Design the shaft that carries the wheel on a hydraulic motor. Positions run from the flange face, positive toward the wheel.

- Hub: 1:8 taper, 31.75 mm at 50, ending at 85; 7.94 mm key, 31.75 long; 1-20 UNEF nut beyond, to 104; 4 mm split pin at 99.2.
- Seals: lips on 35 mm diameter between 32.5 and 44.5.
- Bearings: two taper roller cones, 40 bore and 19 wide, with a 14.1 spacer, filling −26.55 to 25.55. Front load centre: 21.5. A 2.5 mm retaining ring, groove 37.5, sits behind.
- Drive: a splined head inside the shaft, 12 teeth, module 2, 25°, 28.4 over tips, from 2.4 to 26.4, leaning 2.1°.
- A face seal, 32.5 to 37.5 mm, runs on the rear end at −33.5. Oil arriving inside the shaft must get out ahead of the front bearing.

Loads: 930 Nm, 10 kN sideways at 67.5, 13.5 kN outward. 3,000 a year.

Wheel, seals and bearings fix the outside, so the choices lie in the bore, the collar and the steel.

The spline is cut inside the bearing seats, with a 30 mm bore behind it for the leaning drive. A 29.5 mm relief at the blind end gives the spline cutter somewhere to stop. Under the front bearing the hollow section bends at 460 Nm / 4,520 mm³ = 102 MPa. Behind the keyway the taper sees 148 MPa in torsion at 930 Nm.

A 46 mm collar backs the front cone. The ring groove's spare width lies under the rear cone. Two 3 mm holes at 45° lead oil from the spline relief to the space before the front bearing; without them it would be trapped, because the face seal closes the rear.

The shaft is turned from 20MnCr5 and case-hardened to 60 HRC for spline and seal lips. Seats and journal are then ground. The thread stays soft so that it doesn't turn brittle.

The model, in OpenSCAD:

```openscad
// Output shaft.

$fn = 192;
EPS = 0.01;

CONE_FIT = 0.02;
KEY_FIT = 0.03;
NOSE_Z = 46;
REAR_Z = -22;
DUST_Z = 40.5;
SEAL_W = 6;
WASHER_T = 2;
SEAL_Z = DUST_Z - WASHER_T - SEAL_W;
BEARING_ID = 40;
CONE_W = 19;
CUP_W = 14.5;
SPACER_W = 14;
SETTING = 0.05;  // each cone stands out by what the press fits swell its bearing
SPACER_Z = REAR_Z + CUP_W;
COLLAR_Z = SPACER_Z + SPACER_W + SETTING + CONE_W;
WELL_DEPTH = 12;
TEETH = 12;
MODULE = 2;
PRESSURE_ANGLE = 25;
SPACE_T = 4.84;
MAJOR_D = 29.1;
MINOR_D = 24.5;
RELIEF_D = 29.5;
TAPER_D = 31.75;
TAPER = 1 / 8;
TAPER_Z = 50;
TAPER_L = 35;
THREAD_Z = TAPER_Z + TAPER_L;
TIP_Z = 104;
THREAD_D = 25.4;
TAPER_ANGLE = atan(TAPER / 2);
KEY_W = 7.94;
KEYWAY_L = 36;
KEYWAY_DEPTH = 4.2;
KEYWAY_START = 1.5;
KEYWAY_W = KEY_W - KEY_FIT;
NECK_D = 23.6;  // thread relief
NECK_W = 2.5;
COTTER_D = 4;
COTTER_Z = TAPER_Z + 49.2;  // in the nut's slots when it bears on the standard's 38.1 hub
CENTRE_HOLE_D = 6.7;
JOURNAL_D = 35;
COLLAR_D = 46;
SEAT_D = BEARING_ID + CONE_FIT;
CLIP_D = 37.5;
CLIP_T = 2.5;
CLIP_GROOVE_W = 2.65;
CLIP_Z = SPACER_Z - SETTING - CONE_W - CLIP_T;  // the groove's loaded flank; its spare width lies under the cone
SHAFT_END_Z = REAR_Z - WELL_DEPTH + 0.5;
SHAFT_BORE_D = 30;
SHAFT_FLOOR_Z = 27;
SHAFT_RELIEF_W = 3;
OIL_D = 3;
OIL_R = 19.8;
OIL_Z = 30.7;
OIL_DEPTH = 10;
COTTER_ANGLE = 10;

POINT = tan(31);  // depth of a drill's point to its radius
SHAFT_FRONT = [
    [THREAD_D / 2 - 1.2, TIP_Z],
    [THREAD_D / 2, TIP_Z - 1.2],
    [THREAD_D / 2, THREAD_Z],
    [(TAPER_D - TAPER * TAPER_L) / 2, THREAD_Z],
    [TAPER_D / 2, TAPER_Z],
    [TAPER_D / 2, NOSE_Z + 3],
    [JOURNAL_D / 2, NOSE_Z],
    [JOURNAL_D / 2, SEAL_Z - 0.5],
    [JOURNAL_D / 2 + 1, SEAL_Z - 0.5],
    [COLLAR_D / 2, COLLAR_Z + 2],
    [COLLAR_D / 2, COLLAR_Z]
];
SHAFT_REAR = [
    [SEAT_D / 2 + 0.6, COLLAR_Z],
    [SEAT_D / 2, COLLAR_Z - 0.6],
    [SEAT_D / 2, SHAFT_END_Z + 1.5],
    [SEAT_D / 2 - 0.6, SHAFT_END_Z]
];
SHAFT_BORE = [
    [SHAFT_BORE_D / 2 + 0.5, SHAFT_END_Z - EPS],
    [SHAFT_BORE_D / 2 + 0.5, SHAFT_END_Z],
    [SHAFT_BORE_D / 2, SHAFT_END_Z + 0.5],
    [SHAFT_BORE_D / 2, -2],
    [MINOR_D / 2, 0],
    [MINOR_D / 2, SHAFT_FLOOR_Z]
];

function polar(r, angle) = [r * cos(angle), r * sin(angle)];

// Half the angle of an involute tooth at diameter d.
function flank(thickness, d) =
    let (pitch_d = TEETH * MODULE,
         rolled = acos(pitch_d * cos(PRESSURE_ANGLE) / d))
    (thickness / pitch_d + tan(PRESSURE_ANGLE) - tan(rolled)) * 180 / PI
        - PRESSURE_ANGLE + rolled;

// A solid of revolution, its profile closed along the axis.
module to_axis(points) {
    rotate_extrude()
        polygon(concat([[0, points[0][1]]], points, [[0, points[len(points) - 1][1]]]));
}

module band(inner_d, outer_d, z0, z1) {
    rotate_extrude()
        translate([inner_d / 2, z0])
            square([(outer_d - inner_d) / 2, z1 - z0]);
}

// A drilled hole from z = 0 down, with its point.
module drilled(d, depth) {
    rotate_extrude()
        polygon([[0, 0], [0, -depth - d / 2 * POINT], [d / 2, -depth], [d / 2, 0]]);
}

// The outline of one tooth.
module tooth(thickness, inner_d, outer_d) {
    steps = 8;
    ds = [for (i = [0:steps]) inner_d + (outer_d - inner_d) * i / steps];
    tip = flank(thickness, outer_d);
    polygon(concat(
        [for (d = ds) polar(d / 2, -flank(thickness, d))],
        [for (i = [-3:3]) polar(outer_d / 2, tip * i / 4)],
        [for (i = [steps:-1:0]) polar(ds[i] / 2, flank(thickness, ds[i]))]
    ));
}

module inner_spline() {
    for (i = [0:TEETH - 1])
        rotate(i * 360 / TEETH)
            tooth(SPACE_T, MINOR_D - 0.2, MAJOR_D);
}

module keyway() {
    translate([0, TAPER_D / 2 - KEYWAY_DEPTH, TAPER_Z])
        rotate([TAPER_ANGLE - 90, 0, 0])
            linear_extrude(KEY_W)
                hull()
                    for (y = [KEYWAY_W / 2, KEYWAY_L - KEYWAY_W / 2])
                        translate([0, -KEYWAY_START - y])
                            circle(d = KEYWAY_W);
}

module centre_hole() {
    depth = CENTRE_HOLE_D / 2 / tan(30);
    translate([0, 0, TIP_Z - depth])
        cylinder(h = depth + EPS, r1 = 0, r2 = (depth + EPS) * tan(30));
}

module shaft() {
    difference() {
        to_axis(concat(SHAFT_FRONT, SHAFT_REAR));

        band(CLIP_D, COLLAR_D, CLIP_Z, CLIP_Z + CLIP_GROOVE_W);
        band(NECK_D, COLLAR_D, THREAD_Z, THREAD_Z + NECK_W);
        to_axis(SHAFT_BORE);
        translate([0, 0, SHAFT_FLOOR_Z - SHAFT_RELIEF_W])
            cylinder(h = SHAFT_RELIEF_W, d = RELIEF_D);
        translate([0, 0, -3])
            linear_extrude(SHAFT_FLOOR_Z + 2)
                inner_spline();
        keyway();
        for (a = [0, 180])
            rotate(a)
                translate([OIL_R, 0, OIL_Z])
                    rotate([0, 45, 0])
                        drilled(OIL_D, OIL_DEPTH);
        translate([0, 0, COTTER_Z])
            rotate([0, 90, COTTER_ANGLE])
                cylinder(h = COLLAR_D, d = COTTER_D, center = true);
        centre_hole();
    }
}

shaft();
```
